This is the face of a child's gamepad remote, 100,000 a year. With x from the middle, y up from the grips and z = 0 at the seam, it meets a back shell on a rim 123.6 mm wide and 83 mm long. Through it pass two thumb sticks at (±35.3, 63), with pivots at z = 4.5, domes of 11.4 mm radius, 6 mm necks and 25° of tilt; round keys of 19 mm at (±18, 40.5), which must not turn and whose 21.6 mm flanges each have two 1.9 mm notches for pins, centred 11 mm from the key's middle at 45° and 135°; twin keys, 16.6 x 6.6 mm, at (±34.2, 42); a 10.4 mm power key at (0, 62.5) and a 3 mm lamp at (0, 40.5). Shoulder keys, 16.6 x 6 mm, straddle the seam at (±32.5, 82.7), turned 7°. Key flanges rest at z = 10.25. Five 2 mm screws come from behind at (±48.4, 40), (±49.6, 18) and (0, 71.6).

The key flanges set the level of the face: its underside lies at z = 10.6, 0.35 mm above them, so no key is held down on its switch. With a 1.4 mm wall the outside comes to z = 12. Openings leave 0.25 mm round each key.

The sticks need more height. Each has a raised well up to z = 13.8 with a rounded 17.6 mm gate. The neck can tilt 25° inside it, the dome clears its edge by about half a millimetre, and the dome's skirt is too wide to come out.

Two 1.5 mm pins beside each 19 mm key stop it from turning. Screw bosses of 4.4 mm run 1.5 mm past the seam, so they can locate in the back. Panel lines are 0.3 mm deep.

ABS gives a stiff, clean case. It is injection moulded and parted at the seam; the core forms the half-notches for the shoulder keys, so no slides are needed.

CAD program (CadQuery, mm):

```python
"""Remote front."""

import math
import cadquery as cq

LINE_W = 0.6
PILOT = 1.1
LAMP_D = 3
CASE_WALL = 1.4
FACE = 12
CASE_RIM = [(0, 24), (12, 24), (23, 23.4), (30.5, 21), (35.5, 15.5), (40.5, 8.3), (46, 2.4), (52, 0), (57.5, 2.2), (61, 9), (61.8, 20), (60.6, 34), (57.6, 48), (53.6, 61), (49, 72.5), (45, 78.3), (38, 81.6), (30, 83), (22, 82.4), (11, 80.7), (0, 80.2)]
CASE_FLAT = [(0, 29), (12, 29), (24, 28.8), (34, 27), (40.6, 21), (45, 15), (48.4, 10.6), (51.4, 9), (53.4, 10.2), (54.2, 14), (54, 21), (52.6, 33), (50, 46), (46.8, 58.5), (43.2, 68), (40.6, 72.4), (36, 75), (29.5, 76.3), (22, 76), (11, 75), (0, 74.8)]
CASE_LINES = [[(16, 78.5), (14, 71), (11.5, 64)], [(23, 79.5), (14.8, 69), (9.5, 57)], [(52.5, 57.5), (45, 49), (42, 38)], [(42.5, 36.5), (52, 24), (56, 8)], [(38, 26.8), (35.5, 24), (33, 22)]]
HUMP, HUMP_HIGH = [(25, 65), (44.6, 65), (41, 75.6), (36.5, 78.6), (29.5, 79.4)], 0.9
STICK_AT = (35.3, 63)
STICK_WELL = 22.6
STICK_GATE = 17.6
WELL_TOP = 13.8
KEY_GAP = 0.25
CLUSTER_AT = (18, 40.5)
CLUSTER_D = 19
KEY_PINS, KEY_PIN_R = (45, 135), 11  # keep a key ring from turning
TWIN_AT, TWIN_PITCH, TWIN_D = (34.2, 42), 10, 6.6
POWER_AT, POWER_D, PILOT_LAMP_AT, BEZEL_D, BEZEL_HIGH = (0, 62.5), 10.4, (0, 40.5), 5, 0.6
SHOULDER_AT = (32.5, 82.7)
SHOULDER_TURN = -7
SHOULDER_SIZE = (16.6, 6)
CASE_SCREWS = [(48.4, 40), (-48.4, 40), (49.6, 18), (-49.6, 18), (0, 71.6)]
CASE_PILOT = 1.6
CASE_BOSS = 4.4
CASE_SPIGOT = -1.5


def tan(degrees):
    return math.tan(math.radians(degrees))


def polar(radius, degrees):
    return radius * math.cos(math.radians(degrees)), radius * math.sin(math.radians(degrees))


def both_sides(points):
    return [*points, *[(-x, y) for x, y in reversed(points) if x]]


def pegs(spots, d, tip, root, draft=0.6):
    """Round bosses or holes along z, d across at the tip and wider toward the root."""
    wide = d + 2 * abs(tip - root) * tan(draft)
    low, high = (d, wide) if tip < root else (wide, d)
    peg = cq.Solid.makeCone(low / 2, high / 2, abs(tip - root))
    return (
        cq.Workplane("XY", origin=(0, 0, min(tip, root)))
        .pushPoints(spots)
        .eachpoint(lambda loc: peg.moved(loc), True)
    )


def pilots(spots, mouth, end, d=PILOT):
    """Cored holes for tapping screws, d across at half their depth."""
    return pegs(spots, d - abs(mouth - end) * tan(0.6), end, mouth)


def stroke(points, z0, z1):
    """A curved panel line with round ends, from z0 to z1."""
    arc = cq.Edge.makeThreePointArc(*[cq.Vector(*p, 0) for p in points])
    centre, radius = arc.arcCenter(), arc.radius()
    outer, inner = (
        [centre + (cq.Vector(*p, 0) - centre) * ((radius + side * LINE_W / 2) / radius) for p in points]
        for side in (1, -1)
    )
    return (
        cq.Workplane("XY", origin=(0, 0, z0))
        .moveTo(outer[0].x, outer[0].y)
        .threePointArc(outer[1], outer[2])
        .tangentArcPoint(inner[2], relative=False)
        .threePointArc(inner[1], inner[0])
        .tangentArcPoint(outer[0], relative=False)
        .close()
        .extrude(z1 - z0)
    )


def pillow(depth, inset=0.0):
    """Half of the remote's case, from the seam to a flat face at depth."""
    rim, flat = ([cq.Vector(*p, 0) for p in both_sides(points)] for points in (CASE_RIM, CASE_FLAT))
    steps = [0.0]
    for a, b in zip(rim, rim[1:] + rim[:1]):
        steps.append(steps[-1] + (b - a).Length)
    inward = []
    for a, p, b in zip(rim[-1:] + rim[:-1], rim, rim[1:] + rim[:1]):
        along = ((b - p).normalized() + (p - a).normalized()).normalized()
        inward.append(cq.Vector(-along.y, along.x, 0))
    last, way, sections = 80, math.copysign(1, depth), []
    for angle in (0, 20, 40, 60, last):
        (across, rise), (last_across, last_rise) = polar(1, angle), polar(1, last)
        blend = 0.92 * (1 - across) / (1 - last_across) + 0.08 * rise / last_rise
        sideways, down = polar(inset, math.degrees(math.atan2(8 * rise, abs(depth) * across)))
        z = depth * rise / last_rise - way * (inset if angle == last else down if angle else max(inset, 0) / 3)
        points = [p + (q - p) * blend + n * sideways + cq.Vector(0, 0, z) for p, q, n in zip(rim, flat, inward)]
        sections.append(cq.Wire.assembleEdges([cq.Edge.makeSpline(points, periodic=True, parameters=steps)]))
    return cq.Workplane(obj=cq.Solid.makeLoft(sections))


UNDER_FACE = FACE - CASE_WALL


def shoulder_window(side):
    long, wide = SHOULDER_SIZE
    return (
        cq.Workplane("XY")
        .box(long + 2 * KEY_GAP, 7, wide + 2 * KEY_GAP)
        .translate((0, -0.5, 0))
        .rotate((0, 0, 0), (0, 0, 1), side * SHOULDER_TURN)
        .translate((side * SHOULDER_AT[0], SHOULDER_AT[1], 0))
    )


def face_openings():
    low = UNDER_FACE - 0.1
    high = WELL_TOP + 1 - low
    return (
        cq.Workplane("XY", origin=(0, 0, low))
        .pushPoints(both_sides([STICK_AT]))
        .rect(STICK_GATE, STICK_GATE)
        .extrude(high)
        .edges("|Z")
        .fillet(5.5)
        .pushPoints(both_sides([CLUSTER_AT]))
        .circle(CLUSTER_D / 2 + KEY_GAP)
        .pushPoints(both_sides([TWIN_AT]))
        .slot2D(TWIN_PITCH + TWIN_D + 2 * KEY_GAP, TWIN_D + 2 * KEY_GAP, 90)
        .pushPoints([POWER_AT])
        .circle(POWER_D / 2 + KEY_GAP)
        .pushPoints([PILOT_LAMP_AT])
        .circle(LAMP_D / 2 + KEY_GAP)
        .extrude(high)
    )


sticks = both_sides([STICK_AT])
pins = [(x + dx, y + dy) for x, y in both_sides([CLUSTER_AT]) for dx, dy in (polar(KEY_PIN_R, a) for a in KEY_PINS)]

lines = cq.Workplane("XY")
for points in CASE_LINES:
    line = stroke(points, 3, WELL_TOP)
    lines = lines.union(line).union(line.mirror("YZ"))
lines = lines.cut(pillow(FACE, 0.3))

humps = (
    cq.Workplane("XY", origin=(0, 0, 3))
    .polyline(HUMP)
    .close()
    .extrude(WELL_TOP - 3)
    .mirror("YZ", union=True)
    .intersect(pillow(FACE, -HUMP_HIGH))
)

part = (
    pillow(FACE)
    .cut(lines)
    .union(humps)
    .union(pegs(sticks, STICK_WELL, WELL_TOP, 7, draft=12))
    .union(pegs([PILOT_LAMP_AT], BEZEL_D, FACE + BEZEL_HIGH, FACE - 0.5, draft=20))
    .cut(pillow(FACE, CASE_WALL))
    .cut(pegs(sticks, STICK_GATE + 1, WELL_TOP - 1.2, 8.5, draft=22))
    .cut(face_openings())
    .cut(shoulder_window(1))
    .cut(shoulder_window(-1))
)
# screw bosses and the key rings' pins
part = (
    part.union(pegs(CASE_SCREWS, CASE_BOSS, CASE_SPIGOT, UNDER_FACE + 0.5))
    .cut(pilots(CASE_SCREWS, CASE_SPIGOT, UNDER_FACE - 1.5, CASE_PILOT - 0.05))
    .union(pegs(pins, 1.5, UNDER_FACE - 2.6, UNDER_FACE + 0.3, draft=1))
)

result = part
```
